An air cylinder's rod drives a plastic slide through this link. The slide must follow its own track, so the link may pass on thrust but no side or height error. One is needed.

Datum: rod axis and the slide's rear face.

- Rod: M6, its tip 11 mm inside the slide. The stroke's end is set by turning the rod up to 3 mm deeper or 2 mm shallower.
- A locking nut, 10 mm across flats, ends 0.3 mm behind the slide and must tighten against the link, never the plastic.
- The slide has a rear wall 6 mm thick with a slot 10.5 mm wide. Behind it is a pocket 8.2 mm long and 19.5 mm wide, with 2 mm corner radii. The roof is 4.5 mm above the axis, the track 5 mm below. A groove along the track, 12 mm wide and 2 mm deep, gives the locking nut's corners room to turn.
- Thrust 68 N, pull 51 N. Free movement of at least 0.5 mm sideways and upward.

A T-shaped nut fits the slot and pocket. The 9 mm neck leaves 0.75 mm on each side of the slot, and the 14 mm head has the same between the pocket's corner radii. Two flats 8 mm apart leave 0.5 mm above and 1 mm below. They also stop the nut turning as long as the slide is held down, so with the air off and a finger on the slide the rod can be screwed in or out with the slide in place.

The neck is 6.5 mm long: the wall, 0.3 mm standing out behind for the locking nut, and 0.2 mm of end float. With the 8 mm head that makes 14.5 mm of thread, enough for the rod at its deepest setting.

Brass turns and taps cleanly and takes the locking nut's pressure, which plastic would not hold. The flats are milled after turning. They leave only 1 mm of wall beside the M6 thread, so the nut should be tightened lightly. On the return, the head's shoulders press the plastic with under 3 MPa.

The part in CadQuery (millimetres):

```python
"""Rod coupling.

z runs forward along the rod's axis from the neck's rear end, which is 0.3 behind the slide's rear face.
The flats face along x, which is upright in use.
"""

import cadquery as cq

TEE_D, TEE_L, TEE_NECK_D, TEE_FLATS, TEE_EDGE = 14, 8, 9, 8, 0.25
SLOT_WALL = 6
NUT_GAP = 0.3
END_FLOAT = 0.2
TEE_NECK_L = NUT_GAP + SLOT_WALL + END_FLOAT
ROD_D = 6

head = (
    cq.Workplane("XY", origin=(0, 0, TEE_NECK_L))
    .circle(TEE_D / 2)
    .extrude(TEE_L)
    .edges("%CIRCLE")
    .chamfer(TEE_EDGE)
)
flats = cq.Workplane("XY").box(
    TEE_FLATS, 2 * TEE_D, TEE_NECK_L + TEE_L, centered=(True, True, False)
)

tee = (
    cq.Workplane("XY")
    .circle(TEE_NECK_D / 2)
    .extrude(TEE_NECK_L)
    .union(head)
    .intersect(flats)
    .faces(">Z")
    .workplane()
    .hole(ROD_D)  # M6
)

result = tee
```
